A camera in an underwater vehicle looks out through this part. Twenty are needed a year.

Requirements, measured from the floor of its pocket:
- The pocket is 40.3 mm across and 12.1 deep, with a flat floor and a round opening of 28 in the middle.
- A retaining ring with a bore of 32 closes the pocket at 12.1 mm. It only keeps the part in.
- A bought O-ring, 36 x 1.5, must seal against the floor, outside the opening.
- The lens, 14 across, ends 3 mm behind the floor and needs an undistorted view.
- Seawater presses on the front with 3.0 MPa; behind is air.
- It must come out for replacement without damage to the pocket.

A flat disc gives the lens a plain view and can be turned from cast acrylic rod and polished, with no mould. It also weighs less than glass and forgives a knock.

At 12 mm thick it fills the pocket but for 0.1 mm. Simply supported on the 28 mm opening, it bends to 1.26 x 3.0 x (14/12)², about 5 MPa, which suits acrylic under lasting load.

The O-ring gets a rebate in the back edge, 2 mm wide and 1.1 deep, so the pocket's floor stays plain. The ring holds the disc against its retainer with a squeeze of a fifth. The sea then closes the last 0.1 mm, and the back seats on the floor between radius 14 and 18. In the rebate the sea pushes back, so only the 36 mm circle inside the O-ring loads the seat: 3.05 kN on 402 mm² make 7.6 MPa. The front edge has a 0.5 mm chamfer against chipping.

CAD program (CadQuery, mm):

```python
"""Window."""

import cadquery as cq

WINDOW_R = 20
WINDOW = 12
WINDOW_REBATE_R, WINDOW_REBATE = 18, 1.1  # for 1.5 cord

result = (
    cq.Workplane("XY")
    .circle(WINDOW_REBATE_R)
    .extrude(WINDOW_REBATE)
    .faces(">Z")
    .workplane()
    .circle(WINDOW_R)
    .extrude(WINDOW - WINDOW_REBATE)
    .faces(">Z")
    .edges()
    .chamfer(0.5)
)
```
